Four of these, 12,000 a year, lock a winch's motor shaft to its drum when the load tries to turn it back. They work in pairs in a 48 mm bore, each pair face to face within 22.25 mm of length and one shoe upside down; through them passes a cam 14 mm thick and 16 mm wide, whose two round lobes, centred 3.5 mm either side of the axis, push the shoes apart with up to 330 N each. Two springs of 3.5 x 5.5 mm between the pair keep them lightly on the bore, two opposite dogs at 17 to 23 mm radius and 24° wide swing 40° past them and then, to pay out rope, push them round, and the stack can spin at 9,000 rpm and gets hot when a load is lowered.

Making the whole shoe of friction material saves a bonded lining. It is a disc of phenolic (bakelite) in a friction grade, 11 mm thick, compression moulded with 0.6° of draft and no undercut.

Only the upper arc brakes, at the bore's full 24 mm radius; the lower half is cut back by up to 1 mm to clear the drum. The eye has a flat 7.3 mm above the axis, 0.3 mm off the resting cam, where a lobe presses. Locking would need a friction of 3.5 / 24 = 0.15 if the lobes slid freely. They rub as well, up to 9 mm above the axis once the shoe has worn by 1.7 mm, which raises the need to as much as 3.5 / (24 - 9) = 0.23, so the grade must be tested to stay above that, hot as well as cold.

At 9,000 rpm an unbalanced shoe would fling itself onto the drum. Eye and relief lighten the lower half, so two 7 mm holes lighten the upper. Side notches down to 15.8 mm clear the dogs' swing; at its end a dog meets a notch's lower side and pushes the shoe round and off the bore. The spring pockets sit off centre, so in a reversed pair each spring pushes the two shoes opposite ways.

The model, in FreeCAD:

```python
"""Brake shoe. Its upper arc brakes; its lower half clears the drum and balances it, so that speed doesn't fling it out.
A pair lies face to face, one upside down, and the springs in their offset pockets push them opposite ways; the second pair mirrors the first."""

from math import radians, sqrt, tan
import FreeCAD as App
import Part
from FreeCAD import Vector

BRAKE_D = 48
DOG_ANGLE = 24
DOG_SWING = 40
DOG_LEAD = 2
CAM_T = 14
CAM_GAP = 0.3
SHOE_T = 11
SHOE_RELIEF = 1
SHOE_EYE_D = 23
SHOE_EYE_LOW = 11
NOTCH_R = 15.8
BALANCE_D = 7
BALANCE = (8.5, 15)
BRAKE_SPRING_D = 3.5
BRAKE_SPRING_L = 5.5
BRAKE_SPRING_Y = 15.25
POCKET_SLACK = 3.5
NOTCH_ANGLE = (DOG_ANGLE + DOG_SWING) / 2
DRAFT = 0.6

draft_w = SHOE_T * tan(radians(DRAFT))
origin = Vector(0, 0, 0)
z_axis = Vector(0, 0, 1)


def polygon_face(*points):
    return Part.Face(Part.makePolygon([*points, points[0]]))


def eye(z, grow):
    """The eye's outline, a circle with a flat below and above, grown all round."""
    r = SHOE_EYE_D / 2 + grow
    low = SHOE_EYE_LOW + grow
    high = CAM_T / 2 + CAM_GAP + grow
    x_low = sqrt(r**2 - low**2)
    x_high = sqrt(r**2 - high**2)
    a = Vector(-x_low, -low, z)
    b = Vector(x_low, -low, z)
    c = Vector(x_high, high, z)
    d = Vector(-x_high, high, z)
    return Part.Wire([
        Part.LineSegment(a, b).toShape(),
        Part.Arc(b, Vector(r, 0, z), c).toShape(),
        Part.LineSegment(c, d).toShape(),
        Part.Arc(d, Vector(-r, 0, z), a).toShape(),
    ])


def notch(start, end):
    """A notch between two angles, widening upwards by the draft, with its inner corners rounded by it."""
    outer_r = BRAKE_D / 2 + 1
    corner = Vector(NOTCH_R, 0, 0)
    corner_top = Vector(NOTCH_R, 0, SHOE_T)
    inner_top = Vector(NOTCH_R - draft_w, 0, SHOE_T)

    profile = polygon_face(corner, Vector(outer_r, 0, 0), Vector(outer_r, 0, SHOE_T), inner_top)
    middle = profile.revolve(origin, z_axis, end - start)
    middle.rotate(origin, z_axis, start)

    edges = []
    for angle, side in ((start, -1), (end, 1)):
        rounding = polygon_face(corner, corner_top, inner_top).revolve(corner, Vector(0, 0, -side), 90)
        flank = polygon_face(corner, corner_top, Vector(NOTCH_R, side * draft_w, SHOE_T))
        flank = flank.extrude(Vector(outer_r - NOTCH_R, 0, 0))
        for piece in (rounding, flank):
            piece.rotate(origin, z_axis, angle)
            edges.append(piece)
    return middle.multiFuse(edges)


# The notches' upper and lower sides
upper = NOTCH_ANGLE + DOG_LEAD
lower = -NOTCH_ANGLE

shoe = Part.makeCone(BRAKE_D / 2, BRAKE_D / 2 - draft_w, SHOE_T)
shoe = shoe.cut(notch(lower, upper)).cut(notch(180 - upper, 180 - lower))
relieved = Part.makeCone(BRAKE_D / 2, BRAKE_D / 2 - draft_w, SHOE_T, Vector(0, SHOE_RELIEF, 0))
shoe = shoe.common(relieved)

eye_hole = Part.makeLoft([eye(0, 0), eye(SHOE_T, draft_w)], True, True)

balance_holes = [
    Part.makeCone(BALANCE_D / 2, BALANCE_D / 2 + draft_w, SHOE_T, Vector(x, BALANCE[1], 0))
    for x in (-BALANCE[0], BALANCE[0])
]

pocket_w = BRAKE_SPRING_D + 0.6
pocket_l = BRAKE_SPRING_L + POCKET_SLACK
pockets = [
    Part.makeBox(
        pocket_w,
        pocket_l,
        BRAKE_SPRING_D / 2 + 0.3,
        Vector(-pocket_w / 2, y - POCKET_SLACK / 2 - pocket_l / 2, 0),
    )
    for y in (-BRAKE_SPRING_Y, BRAKE_SPRING_Y)
]

result = shoe.cut(eye_hole)
for hole in balance_holes + pockets:
    result = result.cut(hole)
Part.show(result)
```
